Design the upright body that guides and drives a dispensing head up and down. It mounts on two pads of a sideways carriage, 48 mm above and below a datum point, each with M5 threads 18.5 mm to either side and a 4 mm dowel standing out 4 mm; the carriage's beam lies behind, with its top 52.5 mm above the datum, and nothing may hang lower than 180 mm below it. The body carries two 12 mm rails 70 mm apart for a slide 102 mm long, whose middle moves from 62 mm below to 40 mm above the datum, and a belt drive with a motor 56.4 mm square and 103 mm long, its shaft level; the slide weighs 6.5 kg loaded, its needle is 100 mm ahead of the pads, belt thrust is 135 N at full speed and 185 N at a stall, and the yearly number is 300. Two M3 screws that hold the carriage's own belt sit 3.5 mm above the datum, 8 and 18 mm to the right of the middle as seen from the front, and a key must reach them through the body. The body also takes a home sensor at the top of the stroke, a stop for the slide beyond each end of one rail, a cap on either end and a hose clip on either side.

Rails, belt and covers all run upright, so the body is a 6063-T6 extrusion: a hollow box 104 mm wide, with 4 mm walls and a 5 mm front web, sawn to 340 mm.

The motor is too long to stand in front of the beam. I put its shaft 146 mm above the datum, so that it reaches back over the beam with 65 mm to spare, through a 76 x 62 mm window in the body's back. The body's lower end is 144 mm below the datum.

The rail seats lie 41 mm ahead of the pads. The back is faced first, and the body stands on it while the seats are milled, which keeps them parallel to the pads. At full belt thrust, which is that of a stall, the load's moment is 185 N x 0.1 m = 18.5 N m, or 193 N at each of the two pads.

The M5 screws sit inside the box on its back wall. Opposite each, a 10 mm hole in the web lets screw and key through.

The part in CadQuery (millimetres):

```python
"""Z body. x runs up, y to the left as seen from the front, and z forward; 0 is on the motor's shaft, level with the rail seats. The brief's datum lies at x = -146, and the pads at z = -41. The names UP to FRONT are those of a body that lies on its back, so that UP is z."""

import cadquery as cq


def pair(half, centre=0):
    return (centre - half, centre + half)


def grid(xs, ys):
    """Every point that the given x and y values make."""
    return [(x, y) for x in xs for y in ys]


PITCH = {3: 0.5, 4: 0.7, 5: 0.8, 8: 1.25}
CLEARANCE = {3: 3.4, 4: 4.5, 5: 5.5, 8: 9}
COUNTERBORE = {3: 6, 4: 8, 5: 10, 8: 15}
LEAD_IN = 0.4
DOWEL_FIT = 0.02  # a dowel's hole is reamed so much over size where it locates
HEAD_DOWEL = 4
DIE_RADIUS, SKIM = 0.5, 0.5  # least corner of an extruded section, and its stock on a face that is milled flat
BEAM_Z = 454
WEB_T, LIP_H, RAIL_V = 5, 12, 35
LAND_H, SEAT_IN, RAIL_FLOAT = 1.5, 27.5, 0.6  # the rail seats are milled into extruded lands; the second rail's gap to its shoulder
RAIL_W = 12
RAIL_PITCH = 25
MOTOR_HOLES = 47.14
MOTOR_PILOT = 38.1
SLIDER_ENDS = (-7, 17)
TONGUE_W = 20
SLIDER_SCREW = (11, 16.5)
TAKE_UP, LET_OFF = 3, 6.5  # the idler's way to tension the belt, and to let it over the flange
NOTCH_END = SLIDER_ENDS[1] + LET_OFF
CLAMP_SCREWS = pair(5)
ANCHOR_SCREW_V = -3.5
FLAG_V = -16
SENSOR_SCREWS = (8, 16)
SENSOR_HOLE = 24
Z_BUFFER = (8, 8, 3, 6)
STOP_BLOCK = (16, 12, 21)
STOP_BLOCK_SCREWS = pair(4)

X_CLAMP = -13  # from the X carriage's middle to the belt clamp's
X_CHEEK_V = 48
X_CHEEK_SCREWS = pair(18.5)
Z_MOTOR_Z = 600
Z_SEAT_Y = 335
Z_BACK_Y = 376
Z_HALF = 52
Z_WALL = 4
Z_SPAN = 255  # motor shaft to idler
Z_ENDS = (-290, 50)  # of the axis body
Z_LENGTH = Z_ENDS[1] - Z_ENDS[0]
Z_STROKE = (-208, -106)  # the carriage's middle at either buffer
Z_CARRIAGE = 102  # its length
Z_RAIL = 215
Z_RAIL_AT = sum(Z_STROKE) / 2
Z_BACK = Z_SEAT_Y - Z_BACK_Y
Z_PORT_V, Z_PORT_WS = 45, (-7.5, -34)
Z_PORTS = grid(pair(Z_PORT_V), Z_PORT_WS)
Z_PORT_BOSS = 4
LIP_IN = 49.5
Z_BODY_CLIP = (42, -13.5)


def block(xs, ys, zs):
    """A box between limits."""
    size = [b - a for a, b in (xs, ys, zs)]
    return cq.Workplane("XY").box(*size, centered=False).translate((xs[0], ys[0], zs[0]))


def flute(x, y, width, depth):
    """Corners of a shallow groove in the face at x, going toward +y."""
    return [(x, y - width / 2), (x - depth, y - width / 2 + depth), (x - depth, y + width / 2 - depth), (x, y + width / 2)]


# extruded section, drawn in (y, z)
edge = SEAT_IN + 2 * DIE_RADIUS
side = [
    (Z_HALF, Z_BACK - SKIM),
    *flute(Z_HALF, -32, 3.5, 1),
    *flute(Z_HALF, -18, 4, 1),
    *flute(Z_HALF, -2, 7, 1),
    # the wall beside a rail, and the land that its seat is milled into
    (Z_HALF, LIP_H),
    (LIP_IN, LIP_H),
    (LIP_IN, LAND_H),
    (edge, LAND_H),
    (edge, 0),
]
end_plane = cq.Workplane("YZ", origin=(Z_ENDS[0], 0, 0))
body = (
    end_plane.polyline(side + [(-y, z) for y, z in reversed(side)])
    .close()
    .extrude(Z_LENGTH)
    .edges("|X")
    .edges("not(>Z or <Z)")
    .fillet(DIE_RADIUS)
    .edges("|X")
    .edges(">Z or <Z")
    .fillet(1)
)
hollow = block(Z_ENDS, pair(Z_HALF - Z_WALL), (Z_BACK + Z_WALL, -WEB_T)).edges("|X").fillet(2)

# screw ports of the tap's core size, open toward the hollow
core = 3 - PITCH[3]
body = (
    body.cut(hollow)
    .union(end_plane.pushPoints(Z_PORTS).circle(Z_PORT_BOSS).extrude(Z_LENGTH))
    .cut(end_plane.pushPoints(Z_PORTS).circle(core / 2).extrude(Z_LENGTH))
    .cut(end_plane.pushPoints(grid([0], Z_PORT_WS)).rect(2 * Z_PORT_V, 0.6 * core).extrude(Z_LENGTH))
)

# milled back and rail seats
body = body.cut(block(Z_ENDS, pair(Z_HALF), (Z_BACK - SKIM, Z_BACK)))
for vs in [(-RAIL_V - RAIL_W / 2 - RAIL_FLOAT, -SEAT_IN), (SEAT_IN, RAIL_V + RAIL_W / 2)]:
    body = body.cut(block(Z_ENDS, vs, (0, LAND_H)))

# idler notch and motor window
notch = block((Z_ENDS[0] - 10, NOTCH_END - Z_SPAN), pair(TONGUE_W / 2), (-WEB_T, 0)).edges("|Z").fillet(2.1)
window = block((-45, 31), pair(31), (Z_BACK, Z_BACK + Z_WALL)).edges("|Z").fillet(6)
body = body.cut(notch).cut(window)

# every second hole of the rail, counted from both ends
count = int((Z_RAIL - 10) // RAIL_PITCH) + 1
rail_us = [Z_RAIL_AT + (k - (count - 1) / 2) * RAIL_PITCH for k in range(count) if min(k, count - 1 - k) % 2 == 0]
rail_screws = grid(rail_us, pair(RAIL_V))

# the flag breaks the sensor's beam half a flag's width before the buffer
sensor_screws = [(Z_STROKE[1] - k, FLAG_V) for k in SENSOR_SCREWS]

stop_us = pair((Z_STROKE[1] - Z_STROKE[0] + Z_CARRIAGE + STOP_BLOCK[0]) / 2 + Z_BUFFER[1], Z_RAIL_AT)
stop_screws = [(u + k, RAIL_V) for u in stop_us for k in STOP_BLOCK_SCREWS]

mount_us = pair(X_CHEEK_V, BEAM_Z - Z_MOTOR_Z)
mount_screws = grid(mount_us, X_CHEEK_SCREWS)
anchor_keys = grid([BEAM_Z - ANCHOR_SCREW_V - Z_MOTOR_Z], [X_CLAMP + k for k in CLAMP_SCREWS])

slot_u = SLIDER_SCREW[0] - Z_SPAN + (LET_OFF - TAKE_UP) / 2
slot_length = TAKE_UP + LET_OFF + CLEARANCE[4]

# holes in the web
body = (
    body.copyWorkplane(cq.Workplane("XY"))
    .pushPoints([(0, 0)])
    .hole(MOTOR_PILOT + 0.1, WEB_T)
    .pushPoints(grid(pair(MOTOR_HOLES / 2), pair(MOTOR_HOLES / 2)))
    .hole(4, WEB_T)
    .pushPoints(grid([slot_u], pair(SLIDER_SCREW[1])))
    .slot2D(slot_length, CLEARANCE[4])
    .cutBlind(-WEB_T)
    .pushPoints(rail_screws + sensor_screws + stop_screws)
    .hole(3, WEB_T)
    .pushPoints([(Z_STROKE[1] - SENSOR_HOLE, FLAG_V)])
    .hole(6, WEB_T)
    .pushPoints(mount_screws)
    .hole(COUNTERBORE[5], WEB_T)  # way in for screw and driver
    .pushPoints(anchor_keys)
    .hole(CLEARANCE[4], -Z_BACK)  # a key reaches the X belt's anchor screws
)

# mounting screws and dowels in the back
dowel_d = HEAD_DOWEL + DOWEL_FIT
body = (
    body.copyWorkplane(cq.Workplane(cq.Plane(origin=(0, 0, Z_BACK), xDir=(1, 0, 0), normal=(0, 0, -1))))
    .pushPoints(mount_screws)
    .hole(CLEARANCE[5], Z_WALL)
    .pushPoints(grid(mount_us, [0]))
    .cskHole(dowel_d, dowel_d + 2 * LEAD_IN, 90, Z_WALL)
)

# screw ports opened at both ends
for u, depth in zip(Z_ENDS, (10, -10)):
    body = body.cut(cq.Workplane("YZ", origin=(u, 0, 0)).pushPoints(Z_PORTS).circle(3 / 2).extrude(depth))

# clip holes in both side walls
body = body.cut(cq.Workplane("XZ").pushPoints([Z_BODY_CLIP]).circle(3 / 2).extrude(Z_HALF, both=True))

result = body
```
